Please design the fixed upper anchor for the springs that return a shutter in our switchgear panel. There is one spring at each side wall, so 1000 anchors a year.

The datum is the wall's inner seat, a flat 24 mm across in 2.28 mm sheet, with a 9 mm hole that an M8 bolt enters from outside. The spring hangs straight down, with its axis 35.7 mm from the seat. Its coils are 19 mm outside, the wire is 2.4, and its closed end loop is 14.2 inside. The loop has to go on by hand and stay on while the spring swings about 3° in the plane parallel to the wall.

With the shutter open the spring is stretched 97 mm at 1.9 N/mm, so it pulls with 185 N; at rest it pulls with about half of that. The air is dry and indoor.

This is a short cantilever that holds a spring loop at a set distance from a sheet wall. Turning from free-cutting steel bar gives body, neck and head in one piece; zinc plating suits indoor air.

The foot is 16 mm in diameter, which fits the 24 mm flat and spreads the bending over the thin sheet. An M8 thread 16 deep takes the bolt from outside.

The loop lies in an 8 mm neck, 20 long and centred on 35.7, so the 19 mm coils hang between body and head. The head is 12 mm: it passes through the 14.2 loop, yet stands 2 above the neck and keeps the tensioned loop from sliding off.

The worst case is a loop that has crept out against the head, 18.8 from the neck's root. Then 185 N × 18.8 mm on an 8 mm section gives 69 MPa, which is low for this steel.

The part in CadQuery (millimetres):

```python
"""Spring post."""

import cadquery as cq


def both(half, middle=0):
    return (middle - half, middle + half)


SHEET = 2.28
PITCH = {4: 0.7, 5: 0.8, 6: 1, 8: 1.25, 10: 1.5, 12: 1.75}
CORE = {5: 4.2, 6: 5, 8: 6.8, 10: 8.5, 12: 10.2}
HALF = 400
DIMPLE_H = 6
WALL_IN = HALF - SHEET
SPAN = WALL_IN - DIMPLE_H  # half width of all that is bolted between the walls
RETURN_SPRING_X = 356
SPRING_NECK_R, SPRING_NECK_HALF = 4, 10
POST_THREAD = 16


def tapped(depth, d):
    """A blind thread of this depth, with two pitches of core hole under it."""
    thread = cq.Workplane("XY").circle(d / 2).extrude(depth)
    core = cq.Workplane("XY").circle(CORE[d] / 2).extrude(depth + 2 * PITCH[d])
    return thread.union(core)


r, neck = SPRING_NECK_R, both(SPRING_NECK_HALF, SPAN - RETURN_SPRING_X)
result = (
    cq.Workplane("XZ")
    .polyline([(0, 0), (8, 0), (8, neck[0]), (r, neck[0]), (r, neck[1]), (6, neck[1]), (6, neck[1] + 2), (0, neck[1] + 2)])
    .close()
    .revolve(360, (0, 0, 0), (0, 1, 0))
    .cut(tapped(POST_THREAD, 8))
)
```
